We need at least 1.5 kg of lift in seawater from the rear third of a flooded bay 200 mm long. Two other blocks fill the rest. Sizes are from the hull axis, y to port, z up.

- Shell around it: inner radius 119.6 mm at the aft end, 128 at the forward end, and up to 2 mm out of true.
- Four 14 mm spacer tubes run through at y ±55, z ±55. The upper two can carry the block.
- A 12 mm shaft turns on the axis.
- A bladder cage, 94 mm in diameter, is centred at z −64.
- Three cables pass at (20, 75), (−75, 20) and (75, −20), with plugs 15.5 mm across.

The block slides on from aft. Depth is 300 m, and the bay must drain. Six a year.

Closed-cell foam for 300 m, at 0.25 g/cm³, is milled from a slab 66.5 mm thick. Three such blocks leave 0.5 mm in the bay.

The outside tapers from 117.1 to 125 mm radius, at least 2.5 mm inside the shell's nominal wall, so a poor moulding still goes on. The last 4 mm is straight.

Two 14.5 mm holes fit the upper spacers and carry the block. The lower spacers get 22 mm of room, so four tubes needn't line up. The cables' holes are 20 mm, to pass the plugs. A 98 mm tunnel, open below, clears the cage by 2 mm, and a 24 mm slot above it clears the shaft.

The underside stops at z −96, where the legs beside the tunnel are still about 18 mm wide; ten lower they would end in a feather edge. About 2.3 L remains: 2.3 × (1.025 − 0.25) = 1.8 kg of lift.

CAD program (CadQuery, mm):

```python
"""Aft tail foam."""

import math
import cadquery as cq

HULL_R = 152.5
AFT_SEAM = 970
TIP_R = 6  # the tail's curve ends on this radius
WALL, WALL_GAP = 7, 2.5  # the fairings as moulded, and the room that frames and foam leave for their scatter
HEAD_OUT = 70
PORT_R = 78
AFT_PORTS = {"mast": -15, "rudder": 15, "elevator": -75, "burn wire": 105, "oil": 180}
AFT_FACE = AFT_SEAM - HEAD_OUT
STUD_R = 78
FRAME_T = 15
SPACER_R = 7
SHORT_SPACER = 70
TAIL_SPACER = 200
TAIL_FRAMES = (AFT_FACE - SHORT_SPACER - FRAME_T, AFT_FACE - SHORT_SPACER - TAIL_SPACER - 2 * FRAME_T)
FOAM_LAND = 4
FOAM_PLAY = 0.5
TAIL_FOAM_T = 66.5
CAGE_Z = -64
CAGE_R = 47


def tail_r(x, inset=0):
    """A cubic: tangent to the hull at the seam, with no curvature left at the tip."""
    t = (AFT_SEAM - x) / AFT_SEAM
    return HULL_R - (HULL_R - TIP_R) * (3 * t**2 - t**3) / 2 - inset * math.hypot(1, tail_slope(x))


def tail_slope(x):
    t = (AFT_SEAM - x) / AFT_SEAM
    return (HULL_R - TIP_R) * (6 * t - 3 * t**2) / 2 / AFT_SEAM


def polar(r, angle):
    """y and z at an angle from the top toward port."""
    return r * math.sin(math.radians(angle)), r * math.cos(math.radians(angle))


def ring(r, count, first=0):
    return [polar(r, first + 360 * k / count) for k in range(count)]


STUDS = ring(STUD_R, 4, 45)


def aft_ports(*names):
    return [polar(PORT_R, AFT_PORTS[n]) for n in names]


TAIL_LEADS = aft_ports("rudder", "elevator", "burn wire")

# holes (y, z, diameter) and tunnels (half width, height, corner) open below
ON_SPACERS = tuple((y, z, 2 * SPACER_R + FOAM_PLAY) for y, z in STUDS if z > 0)
BAY_HOLES = (*ON_SPACERS, *((y, z, 22) for y, z in STUDS if z < 0), *((y, z, 20) for y, z in TAIL_LEADS))
BAY_TUNNELS = ((12, 12, 11), (CAGE_R + 2, CAGE_Z + CAGE_R + 2, CAGE_R + 1))

station = TAIL_FRAMES[1] + FRAME_T + FOAM_PLAY / 2
floor = -96

# Aft and forward; the taper ends in a short land at the large end.
taper_end = TAIL_FOAM_T - FOAM_LAND
aft, fore = (round(tail_r(x, WALL) - WALL_GAP, 1) for x in (station, station + taper_end))

foam = (
    cq.Workplane("XZ")
    .polyline([(0, 0), (0, -aft), (taper_end, -fore), (TAIL_FOAM_T, -fore), (TAIL_FOAM_T, 0)])
    .close()
    .revolve(360, (0, 0, 0), (1, 0, 0))
)

# What is open under the slab.
foam = foam.cut(
    cq.Workplane("YZ", origin=(-1, 0, floor - HULL_R)).rect(3 * HULL_R, 2 * HULL_R).extrude(TAIL_FOAM_T + 2)
)
for half, high, corner in BAY_TUNNELS:
    foam = foam.cut(
        cq.Workplane("YZ", origin=(-1, 0, high - HULL_R))
        .rect(2 * half, 2 * HULL_R)
        .extrude(TAIL_FOAM_T + 2)
        .edges("|X")
        .fillet(corner)
    )

for y, z, d in BAY_HOLES:
    foam = foam.cut(cq.Workplane("YZ", origin=(-1, y, z)).circle(d / 2).extrude(TAIL_FOAM_T + 2))

result = foam
```
